This part is the floor of a 15 inch quadcopter's body, and 3,000 are needed a year. From the body's centre (x right, y aft), four arm roots lie on it with axes 42.4 degrees from x; M4 screws cross it at 44 and 56 mm along each axis from below and at 83 mm from above, and M3 screws at (±48.5, ±48). Standoffs stand at (±17, 131) and (±16, -101.5), a nose guard is held at (±20, -132.5), and a video transmitter sits at (0, 92) on 30.5 or 20 mm squares. Upright walls 2 mm thick locate in it at (±14.75, -120) over 18 mm and at (±30, ±78) over 12 mm. Keys from below must reach board screws on central 30.5 and 20 mm squares and screws at (±20.5, ±51). A 19 mm wide camera, pivoting 13 mm above it at y -129, dips its heel into it. Each arm brings 13 N m of bending, shared with a plate 12 mm above. It works outdoors, and a tray on its tail drains through it at (0, 143) and (±15.5, 143).

One flat plate can locate every neighbour, so I rout it from 3 mm phenolic laminate, which is light and doesn't conduct under the boards. With a similar plate 12 mm above, the bending becomes a pull of 13.3 N m/15 mm = 890 N. Even if all of it passed through an ear, 21 mm wide where it leaves the body, the stress would be about 14 MPa there, and about 21 MPa across the hole for the 83 mm screw, which leaves 14 mm of width.

The ears run out under the arms past the 83 mm screws, whose holes are 5.4 mm for press nuts. Four diagonal slots, 7.5 mm wide, each reach one screw of both board patterns, and 7.5 mm holes reach the screws at (±20.5, ±51). A 24 x 21 mm opening clears the camera's heel. The slots for the 2 mm walls have round ends, made long enough for square tabs to fit without filing. Larger windows under the front and rear bays save weight and let air in.

The part in FreeCAD (millimetres):

```python
"""Bottom plate. The keel, from nose to tail, with an ear under each arm."""

import math
import FreeCAD as App
import Part
from FreeCAD import Vector

BOTTOM_T = 3
M2_CLEAR = 2.2
M3_CLEAR = 3.2
M4_CLEAR = 4.2
M3, M4 = 3, 4
PLAY = 0.3  # round a moulding, and between routed edges
CORNER_R = 3
ARM_ANGLE = 42.4
ARM_W = 18
ROOT_W = 22
FLANK_BLEND_R, SHOULDER_BLEND_R = 18, 10  # where an ear's edges sweep out into the body's outline
INNER_SCREWS_U = (44, 56)  # outside a speed controller of 56 x 56
OUTER_SCREW_U = 83
ROOT_EAR_U, ROOT_EAR_R = 91, 8  # the ears of the bottom plate, under the roots
MID_X = 54
MID_Y = 50
NECK_X = 35
NECK_Y = 65
NECK_END_X = 34
NECK_REAR_Y = 99
NECK_REAR_R = 4
TAIL_X, TAIL_FROM_Y, TAIL_TO_Y, TAIL_R = 26, 106, 136, 6
NOSE_X, NOSE_Y, NOSE_R = 24.5, -137, 4
CORNER_POST = (48.5, 48)
INNER_POST = (20.5, 51)
FRONT_POST = (16, -101.5)
REAR_POST = (17, 131)
NOSE_POST = (20, -132.5)  # inserts in the corners of the nose guard
STACK_LARGE, STACK_SMALL = 30.5, 20  # square patterns of flight controllers and video transmitters
VTX_Y = 92
VENT_L, VENT_W = 28, 6
BAY_WINDOW_L, BAY_WINDOW_W, BAY_WINDOW_R = 26, 12, 4
FRONT_BAY_L, FRONT_BAY_W, FRONT_BAY_Y = 28, 36, -81
HATCH_W = 7.5  # the board screws of both patterns go in and out through four slots
POST_KEY_HOLE = 7.5  # under the screws of the inner standoffs
TAIL_DRAIN_L, TAIL_DRAIN_W = 36, 5
FLOOR_SLOT_L, FLOOR_SLOT_W, FLOOR_SLOT_Y = 21, 24, -120  # the tilted camera's heel dips into it
NOSE_LIP, NOSE_EAR = 0.5, 2  # the bottom plate stands out round the nose
BOTTOM_END_X, BOTTOM_END_Y = 21, 152
CHIN_Y, CHIN_R, JAW_Y, JAW_R = -105, 10, -122, 15
BOTTOM_NECK_R = 8
PRESS_NUT_HOLE = {M3: 4.2, M4: 5.4}  # shanks of the press nuts
RECESS_FROM_X = 11
RECESS_TO_X = 14
CAMERA_W = 19.5
CHEEK_T = 4
CAMERA_PLATE_T = 2
FLOOR_TAB_Y, FLOOR_TAB_L = -120, 18
TAB_PLAY = 0.4
CRADLE_X = CAMERA_W / 2 + CHEEK_T
CAMERA_PLATE_X = CRADLE_X + CAMERA_PLATE_T / 2
COVER_WALL = 2
TUCK_X = 31
COVER_TAB_Y, COVER_TAB_L = 78, 12  # in slots of the bottom plate
TRAY_DRAIN_Y = 143


def turned(x, y, angle):
    a = math.radians(angle)
    return x * math.cos(a) - y * math.sin(a), x * math.sin(a) + y * math.cos(a)


def on_arm(u, v=0):
    """A point of the rear right arm, as x and y."""
    return turned(u, v, ARM_ANGLE)


def crossing(a, b, v):
    """Where the line through a and b crosses the line v beside the axis of the rear right arm."""
    from_v, to_v = (turned(*point, -ARM_ANGLE)[1] for point in (a, b))
    return tuple(p + (q - p) * (v - from_v) / (to_v - from_v) for p, q in zip(a, b))


def pair(x, y):
    return [(x, y), (-x, y)]


def four(x, y):
    return [(x, y), (-x, y), (-x, -y), (x, -y)]


def on_arms(*stations):
    """The points at these distances on the axes of all four arms."""
    return [point for u in stations for point in four(*on_arm(u))]


def mirrored_x(corners):
    return [(-x, y, r) for x, y, r in reversed(corners)]


def mirrored_y(corners):
    return [(x, -y, r) for x, y, r in reversed(corners)]


def both_sides(corners):
    return corners + mirrored_x([c for c in corners if c[0]])


def both_ends(corners):
    return mirrored_y([c for c in corners if c[1]]) + corners


def outline(corners):
    """A closed outline through corners (x, y, radius), counter-clockwise."""
    points = [Vector(x, y, 0) for x, y, _ in corners]
    arcs = []
    for i, (_, _, radius) in enumerate(corners):
        corner = points[i]
        back = (points[i - 1] - corner).normalize()
        ahead = (points[(i + 1) % len(points)] - corner).normalize()
        half = back.getAngle(ahead) / 2
        inward = (back + ahead).normalize()
        reach = radius / math.tan(half)
        arcs.append((corner + back * reach, corner + inward * (radius / math.sin(half) - radius), corner + ahead * reach))
    edges = []
    for i, arc in enumerate(arcs):
        edges.append(Part.LineSegment(arcs[i - 1][2], arc[0]).toShape())
        edges.append(Part.Arc(*arc).toShape())
    return Part.Face(Part.Wire(edges))


def window(width, length, radius, y):
    """A rounded rectangle on the centre line, width along x."""
    x, half = width / 2, length / 2
    return outline([(-x, y - half, radius), (x, y - half, radius), (x, y + half, radius), (-x, y + half, radius)])


def slot(separation, width, x=0, y=0, angle=0):
    """A slot with this distance between the centres of its round ends."""
    along = Vector(*turned(1, 0, angle), 0)
    across = Vector(*turned(0, width / 2, angle), 0)
    start = Vector(x, y, 0) - along * (separation / 2)
    end = Vector(x, y, 0) + along * (separation / 2)
    tip = along * (width / 2)
    return Part.Face(Part.Wire([
        Part.LineSegment(start - across, end - across).toShape(),
        Part.Arc(end - across, end + tip, end + across).toShape(),
        Part.LineSegment(end + across, start + across).toShape(),
        Part.Arc(start + across, start - tip, start - across).toShape(),
    ]))


def holes(points, diameter):
    return [Part.makeCylinder(diameter / 2, BOTTOM_T, Vector(x, y, 0)) for x, y in points]


FLANK, SHOULDER = ((MID_X, 0), (MID_X, MID_Y)), ((MID_X, MID_Y), (NECK_X, NECK_Y))  # the lines of the body's wall on either side of a root
FLANK_BLEND = (*crossing(*FLANK, -ROOT_W / 2), FLANK_BLEND_R)
SHOULDER_BLEND = (*crossing(*SHOULDER, ROOT_W / 2), SHOULDER_BLEND_R)
END_POSTS = pair(*REAR_POST) + pair(*FRONT_POST)
TAIL_FLANK = [(NECK_END_X, NECK_REAR_Y, NECK_REAR_R), (TAIL_X, TAIL_FROM_Y, TAIL_R), (TAIL_X, TAIL_TO_Y, TAIL_R)]


def tab_slots(x, stations, tab_length, tab_t):
    """Slots for tabs on both sides; a tab's corners stop in the round ends."""
    return [slot(tab_length - 2 * TAB_PLAY, tab_t + TAB_PLAY, *point, 90) for y in stations for point in pair(x, y)]


ear_x, ear_y = NOSE_X + NOSE_EAR, NOSE_Y - NOSE_EAR
nose = [
    (RECESS_FROM_X, NOSE_Y - NOSE_LIP, CORNER_R),
    (RECESS_TO_X, ear_y, CORNER_R),
    (ear_x, ear_y, NOSE_R + NOSE_EAR),
    (ear_x, JAW_Y, JAW_R),
    (NECK_X, CHIN_Y, CHIN_R),
]
ear = [(*on_arm(ROOT_EAR_U, way * ARM_W / 2), ROOT_EAR_R) for way in (-1, 1)]
shoulder = [FLANK_BLEND, *ear, SHOULDER_BLEND, (NECK_X, NECK_Y, BOTTOM_NECK_R)]
up = Vector(0, 0, BOTTOM_T)
plate = outline(both_sides(nose + both_ends(shoulder) + TAIL_FLANK + [(BOTTOM_END_X, BOTTOM_END_Y, TAIL_R)])).extrude(up)

openings = [slot(VENT_L - VENT_W, VENT_W, angle=90)]
for angle in (45, 135, 225, 315):
    x, y = turned((STACK_LARGE + STACK_SMALL) / 2 / math.sqrt(2), 0, angle)
    openings.append(slot((STACK_LARGE - STACK_SMALL) / math.sqrt(2), HATCH_W, x, y, angle))
openings += [
    window(BAY_WINDOW_W, BAY_WINDOW_L, BAY_WINDOW_R, VTX_Y),
    window(FRONT_BAY_W, FRONT_BAY_L, BAY_WINDOW_R, FRONT_BAY_Y),
    window(FLOOR_SLOT_L, FLOOR_SLOT_W, CORNER_R, FLOOR_SLOT_Y),
    slot(TAIL_DRAIN_L - TAIL_DRAIN_W, TAIL_DRAIN_W, 0, TRAY_DRAIN_Y),
]
openings += tab_slots(CAMERA_PLATE_X, [FLOOR_TAB_Y], FLOOR_TAB_L, CAMERA_PLATE_T)
openings += tab_slots(TUCK_X - COVER_WALL / 2, [COVER_TAB_Y, -COVER_TAB_Y], COVER_TAB_L + 2 * TAB_PLAY, COVER_WALL + PLAY)

cuts = [opening.extrude(up) for opening in openings]
cuts += holes(on_arms(*INNER_SCREWS_U), M4_CLEAR)
cuts += holes(on_arms(OUTER_SCREW_U), PRESS_NUT_HOLE[M4])
cuts += holes(END_POSTS + pair(*NOSE_POST) + four(*CORNER_POST), M3_CLEAR)
cuts += holes(four(*INNER_POST), POST_KEY_HOLE)
for pattern, clear in ((STACK_LARGE, M3_CLEAR), (STACK_SMALL, M2_CLEAR)):
    cuts += holes([(x, VTX_Y + y) for x, y in four(pattern / 2, pattern / 2)], clear)

result = plate.cut(cuts)
Part.show(result)
```
